Three ring magnets have to sit on a motor shaft, and they need a path for their flux on the inside. That is this part's job.

Take the rear face of the shaft's collar as zero and measure rearward. The collar is 12.4 across. Behind it the shaft is 11.03 for 15 mm, then 10.96. The magnets are rings of 29 x 24 x 20, glued on end to end, and must lie from 1.5 to 61.5 to match the stator. They get ten poles after gluing, with about 0.5 T in the gap to a stator bore of 30. The rotor turns at 3000 rpm and passes 1.1 N m at peak. It may reach 90 °C. We make 5,000 motors a year.

The flux must return through this part, so it is steel; free-cutting 11SMnPb30 turns and reams cleanly from 26 mm bar. 

One pole gives at most 0.5 T x 9.1 x 60 mm = 0.27 mWb, and half of it turns each way through a wall of 6.45 x 60 mm. That is 0.35 T, so the wall could be thinner for the magnets' sake; it simply fills the space between shaft and rings.

The bore is 11 right through. It is tight on the shaft's first 15 mm and slides on the rest. A lip at the front, 25.5 across and 1.5 thick, rests on the collar and stops the first ring at exactly 1.5. The seat is 23.9, which leaves 0.05 all round for glue. At 1.1 N m the glue sees only 92 N over 4,500 mm², or 0.02 MPa. The ends are chamfered to lead in the shaft and the rings.

CAD program (CadQuery, mm):

```python
"""Rotor core. The magnets' back iron. z = 0 is the rear face of the shaft's collar, and rearward is -z."""

import cadquery as cq

LEAD_IN = 0.3
GLUE = 0.1
LAMINATION_T = 0.5
LAMINATIONS = 120
STACK_L = LAMINATIONS * LAMINATION_T
MAGNET_BORE = 24
CORE_BORE = 11
CORE_LIP_D = 25.5
CORE_LIP_T = 1.5


def lipped_bush(bore, seat, length, lip, lip_t):
    """(radius, z) of a bush with a lip from z = 0 down to -lip_t, and a seat for glued rings under it."""
    inner, outer, end = bore / 2, (seat - GLUE) / 2, -lip_t - length
    return [(inner + LEAD_IN, 0), (lip / 2, 0), (lip / 2, -lip_t), (outer, -lip_t), (outer, end + LEAD_IN), (outer - LEAD_IN, end),
            (inner + LEAD_IN, end), (inner, end + LEAD_IN), (inner, -LEAD_IN)]


CORE_PROFILE = lipped_bush(CORE_BORE, MAGNET_BORE, STACK_L, CORE_LIP_D, CORE_LIP_T)

core = cq.Workplane("XZ").polyline(CORE_PROFILE).close().revolve(360, (0, 0), (0, 1))

result = core
```
